A light barrier looks across a conveyor just above its belt, and this part holds the reflector on the far side. It fixes to the outer face of the side profile, which has a level T-slot for M6 sliding nuts, centred 12 mm below the profile's top. The reflector is self-adhesive, 74 x 28 mm, and faces the belt. The beam crosses 18 mm above the profile's top and must meet the reflector well inside its edges. Fitters shift the bracket along the slot when pots change size, and it must not tip as they tighten it. It carries grams, but gets wiped weekly; 80 a year.

The profile's face is upright and so is the reflector, so a flat plate does the job without a bend. It is laser-cut from 3 mm stainless 304, which stands weekly wiping uncoated and gives the adhesive a clean metal face.

- **Width:** 76 mm, 1 mm more than the reflector on each side.
- **Height:** 60 mm. The plate reaches 11 mm below the slot's centre line, so it covers the slot's mouth, and 49 mm above it. The reflector can sit with its middle 33 mm above that line, or 21 mm above the profile's top. The beam then passes 3 mm from its middle.
- **Holes:** two of 6.6 mm, 44 mm apart on the slot's line. A single screw would let the plate turn as it is tightened.

The corners are rounded 6 mm and the edges tumbled, since the plate stands up beside the belt where hands pass.

The model, in build123d:

```python
"""Reflector bracket. The origin lies between its screws."""

from build123d import *

TAB_L = 76
TAB_H = 60
TAB_T = 3
TAB_LOW = 11
TAB_SCREW_Y = 22
CLEARANCE = {3: 3.4, 4: 4.5, 5: 5.5, 6: 6.6, 8: 9, 10: 11}
CUT = Mode.SUBTRACT

with BuildPart() as part:
    with BuildSketch():
        with Locations((0, TAB_H / 2 - TAB_LOW)):
            RectangleRounded(TAB_L, TAB_H, 6)
        with GridLocations(2 * TAB_SCREW_Y, 0, 2, 1):
            Circle(CLEARANCE[6] / 2, mode=CUT)
    extrude(amount=TAB_T)

result = part.part
```
